The bar that levels the robot's body swings ±2.1° on an upright pivot behind the battery bay. Two equal bushes, one from above and one from below, form its bearing. That makes 40 a year.

They sit in a steel lug 6 mm thick with a 20 mm reamed hole. Measured from the lug's mid-plane, the bar's two plates lie at +7 and −7 mm. A stainless sleeve, 15.9 mm in diameter and 14 mm long, is clamped between the plates and turns with them.

The bushes must carry the sleeve sideways and keep the plates from tilting or rattling on the lug, without ever being clamped themselves. The side load is estimated at up to 2.5 kN and changes direction. There is no grease point. Rain, mud and spray get in.

Small swings under load, with no grease point, call for a bearing metal that tolerates poor lubrication and wet. Phosphor bronze does, and it runs well on a stainless sleeve.

Each bush has a spigot 20.04 mm in diameter, a press fit in the 20 mm hole. It is 2.9 mm long, so the two stop 0.2 mm short of each other and both flanges seat on the lug.

The flange is 28 mm across and 3.9 mm thick. It fills the space to the plate except for 0.1 mm, which steadies the bar and leaves it free when the sleeve is clamped. That holds only on a bare lug of exactly 6 mm. Rolled plate can be 0.2 mm thicker, and paint can add nearly 0.1 mm a side; either can use up both gaps and clamp the bushes. Paint on the plates does harm too, as it gives way under the clamped sleeve and lets them close in. So keep paint off the plates where they face sleeve and flanges, and off the lug under the flanges; measure the lug's thickness there, and turn each flange to (13.8 − thickness) / 2, with the bush still 6.8 mm long overall.

The bore is turned to 16 mm. The press fit closes it by about 0.03 mm in the spigot, which leaves about 0.07 mm of play on the sleeve. So at first only the spigots bear, with their edges broken on 4.8 mm of length: 2,500 / (16 × 4.8) = 33 MPa, which phosphor bronze still takes at such slow movement. Once they have worn in, the pair bears on 11.6 mm: 2,500 / (16 × 11.6) = 13.5 MPa, which is modest. Outside and bore are turned in one chucking, so they are concentric.

The part in build123d (millimetres):

```python
"""Bar bush, drawn as the lower one: its spigot points up, to +z. z = 0 is the lug's face under the flange, 3 mm below the lug's mid-plane."""

from build123d import *

BALL_W = 14
LUG_T, LUG_BORE, LUG_PRESS, SLEEVE_D = 6, 20, 0.04, 16
BAR_BUSH = [(28, 0.1 - (BALL_W - LUG_T) / 2), (28, 0), (LUG_BORE + LUG_PRESS, 0), (LUG_BORE + LUG_PRESS, LUG_T / 2 - 0.1)]


def through(d, z0, z1):
    """A plain round, as (diameter, z) corners."""
    return [(d, z0), (d, z1)]


def half_section(outside, inside=None):
    """The section of a round piece, from the (diameter, z) corners of its outside and its bore."""
    inside = inside or through(0, outside[0][1], outside[-1][1])
    with BuildSketch(Plane.XZ) as section:
        Polygon(*[(d / 2, z) for d, z in outside + inside[::-1]], align=None)
    return section.sketch


def lead_in(profile, size, way=-1):
    """The profile with a chamfer at both ends: way is -1 on an outside, 1 in a bore."""
    (d0, z0), (d1, z1) = profile[0], profile[-1]
    return [(d0 + 2 * way * size, z0), (d0, z0 + size), *profile[1:-1], (d1, z1 - size), (d1 + 2 * way * size, z1)]


outside = BAR_BUSH
inside = SLEEVE_D

with BuildPart() as bush:
    revolve(half_section(lead_in(outside, 0.5), lead_in(through(inside, outside[0][1], outside[-1][1]), 0.5, 1)), Axis.Z)

result = bush.part
```
